Inside a robot's round base, an 18 mm cable bundle lies in a loop and rolls to and fro as the arm swivels. It must not rub on the painted iron floor. Design what it glides on.

Measure from the swivel axis, with angles anticlockwise from straight ahead, seen from above.
- The bundle's middle runs on radius 145. Its fold travels between +73° and −107°, and its fixed end is clamped at 146°.
- The flat floor lies between a central boss, whose root fillet ends at radius 104, and the drum's wall, whose fillet begins at radius 172.
- The floor has M5 threads, 8 mm deep, on radius 126 at −104°, −49°, 6°, 61° and 116°.
- Hexagon posts, 8 mm across flats, stand at 126° on radii 127 and 166, and at 233° on radius 127.

It is dry inside, 0 to 45 °C, with some dust. Quantity: 1,200 a year.

A cable jacket that slides for years wants a smooth, slippery surface without edges in its path. Acetal gives that without grease, and as the floor is flat, a laser-cut sheet is enough.

The sheet is 2 mm thick and forms part of a ring. Radii of 105 and 171 mm fill the floor but stay 1 mm off both fillets, so it lies flat. It runs from −110° to 122°. The first end lies 3° beyond the fold's furthest point. The second stops about 4 mm short of the nearest post.

Five 5.5 mm holes take low button-head screws. On radius 126 a 9.5 mm head reaches to 131 mm, while the bundle's inner side is at 136, so the cable passes the heads with 5 mm to spare.

The model, in FreeCAD:

```python
"""Loop liner."""

import math
import FreeCAD as App
import Part
from FreeCAD import Vector

CLEAR = {3: 3.4, 4: 4.5, 5: 5.5, 6: 6.6, 8: 9, 10: 11, 12: 13.5, 16: 18}


def polar(r, angle):
    return Vector(r * math.cos(math.radians(angle)), r * math.sin(math.radians(angle)), 0)


LINER = (105, 171, -110, 122)
LINER_T = 2
LINER_TAPS = [polar(126, angle) for angle in range(-104, 120, 55)]


def sector(inner, outer, first, last, start, end):
    """Part of a flat ring about z, between two angles."""
    base, axis = Vector(0, 0, start), Vector(0, 0, 1)
    wedge = Part.makeCylinder(outer, end - start, base, axis, last - first)
    ring = wedge.cut(Part.makeCylinder(inner, end - start, base, axis))
    return ring.rotated(Vector(0, 0, 0), axis, first)


liner = sector(*LINER, 0, LINER_T)
liner = liner.cut([Part.makeCylinder(CLEAR[5] / 2, LINER_T, p) for p in LINER_TAPS])

result = liner
Part.show(result)
```
